Each link of this bicycle chain is two of these side plates, mirrored about the chain's middle plane. All links are alike: one end lies inside the next link, the other outside the previous one.

Datum: the outer end's pin axis and the middle plane.
- Outer end: grips a 3.63 mm pin, which must not turn in it.
- Inner end: turns on the next such pin. Taut pitch 12.70 mm, within 0.05.
- Inner end's inside face: 1.75 mm from the middle plane.
- The inner end also carries half of a loose roller: bore 5.1 mm, length 3.35, edges rounded 0.2.
- Outer face: no more than 4.7 mm from the middle plane.
- Joints turn 40° each way.
- Pull per plate: 750 N daily, 1500 N without lasting bend, 4000 N without breaking.
- Mass 1.7 g at most.
- Rain and mud; the outside stays bright.
- 28.4 million a year.

One end must sit outside the next plate, so the plate is cranked by its own thickness plus a 0.12 mm gap: 1.32 mm. I stamp it from 1.2 mm C45 strip, then harden and nickel plate it. At 1500 N the crank sees about 810 MPa by simple bending, which soft steel would not survive. At 1.5 mm thick the plate would be over its mass.

The inner end needs a bearing for both pin and roller, so a collar is drawn from the plate itself, 1.1 mm high and 4.93 mm outside. Its 3.73 mm bore is straight for 1.9 mm, which keeps pin pressure to 750/(3.63 × 1.9) = 109 MPa. Its 0.35 mm root is larger than the roller's edge and keeps the roller off the flat face.

The outer hole is 3.60 mm for a press fit. The holes are 12.66 mm apart, because half the pin's play makes up the pitch. The bends have 1.8 mm inside radii, and the waist is 6.7 mm wide. Two shallow arcs are coined beside the pin hole.

The model, in CadQuery:

```python
"""Plate. Cranked plate, above the chain's middle plane z = 0. Turned over, it is the other plate of the link."""

from math import asin, atan2, cos, hypot, radians, sin, tan
import cadquery as cq

PITCH = 12.7
INNER_WIDTH = 3.5  # 3.4 at least
PIN_HOLE = 3.6
PIN_TIGHT, PIN_PLAY = 0.03, 0.1  # before plating
PIN_D = PIN_HOLE + PIN_TIGHT
COLLAR_BORE = PIN_D + PIN_PLAY
NICKEL = 0.006  # on the plates
SPAN = round(PITCH - PIN_PLAY / 2 + NICKEL, 2)  # between a plate's holes; pulled taut, the play makes up the pitch
PLATE_T = 1.2
NOSE, NOSE_R = (-5.9, 0), 3  # corners of the outline, and the radii that round them
PEAK, PEAK_R = (-2, 5.2), 2
WAIST, WAIST_R = (6, 2.8), 12
EYE_R = 4.6
PLATE_EDGE = 0.3  # the outer edge, rolled over by the die and by tumbling
SIDE_GAP = 0.12  # between nested plates, each side
CRANK = PLATE_T + SIDE_GAP
CRANK_X, CRANK_ANGLE = 6.1, 40
CRANK_R = 1.5 * PLATE_T  # the least that the strip bears, which lengthens the crank a little
NARROW_WIDTH = INNER_WIDTH + 2 * PLATE_T
OUTER_WIDTH = NARROW_WIDTH + 2 * CRANK
COLLAR_D, COLLAR_H = COLLAR_BORE + PLATE_T, 1.1  # as high as a shaved hole draws; oil lies between the two
COLLAR_MOUTH = 0.4  # the radius over which the collar is drawn in
COLLAR_ROOT = 0.35  # wider than the roller's edge, which it keeps on both collars
GROOVE_R, GROOVE_FROM, GROOVE_ARC = 3.3, 88, 48  # two coined arcs beside the pin
GROOVE_W = 0.7
GROOVE_DEPTH = 0.15


def eye_tangent():
    """Where the flank from the waist runs into the round head of the narrow end."""
    dx, dy = SPAN - WAIST[0], WAIST[1]
    lean = asin(EYE_R / hypot(dx, dy)) - atan2(dy, dx)
    return SPAN - EYE_R * sin(lean), EYE_R * cos(lean)


def polar(radius, angle):
    """Point at an angle in degrees around the pin."""
    return radius * cos(radians(angle)), radius * sin(radians(angle))


def near(x, y, z):
    """Selects the edge whose centre is nearest to the point."""
    return cq.selectors.NearestToPointSelector((x, y, z))


high, low = (OUTER_WIDTH - PLATE_T) / 2, (NARROW_WIDTH - PLATE_T) / 2
run = CRANK / tan(radians(CRANK_ANGLE))
side = [eye_tangent(), WAIST, PEAK]
corners = [*side, NOSE, *[(x, -y) for x, y in reversed(side)]]

# the cranked strip, seen from the side
half = PLATE_T / 2
shift = half * tan(radians(CRANK_ANGLE / 2))  # of the bends in the strip's two faces
top = [(CRANK_X - run / 2 + shift, high + half), (CRANK_X + run / 2 + shift, low + half)]
bottom = [(CRANK_X - run / 2 - shift, high - half), (CRANK_X + run / 2 - shift, low - half)]
plate = (
    cq.Workplane("XZ")
    .polyline([
        (-PITCH, high + half), *top, (2 * PITCH, low + half),
        (2 * PITCH, low - half), *reversed(bottom), (-PITCH, high - half),
    ])
    .close()
    .extrude(PITCH, both=True)
)
bend_radii = [CRANK_R + PLATE_T, CRANK_R, CRANK_R, CRANK_R + PLATE_T]
for (x, z), radius in zip(top + bottom, bend_radii):
    plate = plate.edges("|Y").edges(near(x, 0, z)).fillet(radius)

# the outline, seen from above
outline = (
    cq.Workplane("XY")
    .polyline(corners)
    .threePointArc((SPAN + EYE_R, 0), corners[0])
    .close()
    .extrude(OUTER_WIDTH)
)
for (x, y), radius in zip(corners[1:-1], [WAIST_R, PEAK_R, NOSE_R, PEAK_R, WAIST_R]):
    outline = outline.edges("|Z").edges(near(x, y, OUTER_WIDTH / 2)).fillet(radius)
plate = plate.intersect(outline)

# the rim of the outside; the edges along Y lie within it, at the bends
plate = plate.faces().filter(lambda face: face.normalAt().z > 0.5).edges("not |Y").fillet(PLATE_EDGE)

collar = (
    cq.Workplane("XY", origin=(SPAN, 0, INNER_WIDTH / 2))
    .circle(COLLAR_D / 2)
    .extrude(-COLLAR_H)
)
plate = plate.union(collar).edges(near(SPAN, 0, INNER_WIDTH / 2)).fillet(COLLAR_ROOT)

holes = (
    cq.Workplane("XY")
    .circle(PIN_HOLE / 2)
    .moveTo(SPAN, 0)
    .circle(COLLAR_BORE / 2)
    .extrude(OUTER_WIDTH)
)
plate = plate.cut(holes).edges(near(SPAN, 0, NARROW_WIDTH / 2)).fillet(COLLAR_MOUTH)

inner, outer = GROOVE_R - GROOVE_W / 2, GROOVE_R + GROOVE_W / 2
middle, end = GROOVE_FROM + GROOVE_ARC / 2, GROOVE_FROM + GROOVE_ARC
groove = (
    cq.Workplane("XY", origin=(0, 0, OUTER_WIDTH / 2))
    .moveTo(*polar(outer, GROOVE_FROM))
    .threePointArc(polar(outer, middle), polar(outer, end))
    .tangentArcPoint(polar(inner, end), relative=False)
    .threePointArc(polar(inner, middle), polar(inner, GROOVE_FROM))
    .tangentArcPoint(polar(outer, GROOVE_FROM), relative=False)
    .close()
    .extrude(-GROOVE_DEPTH)
)
plate = plate.cut(groove).cut(groove.mirror("XZ"))

result = plate
```
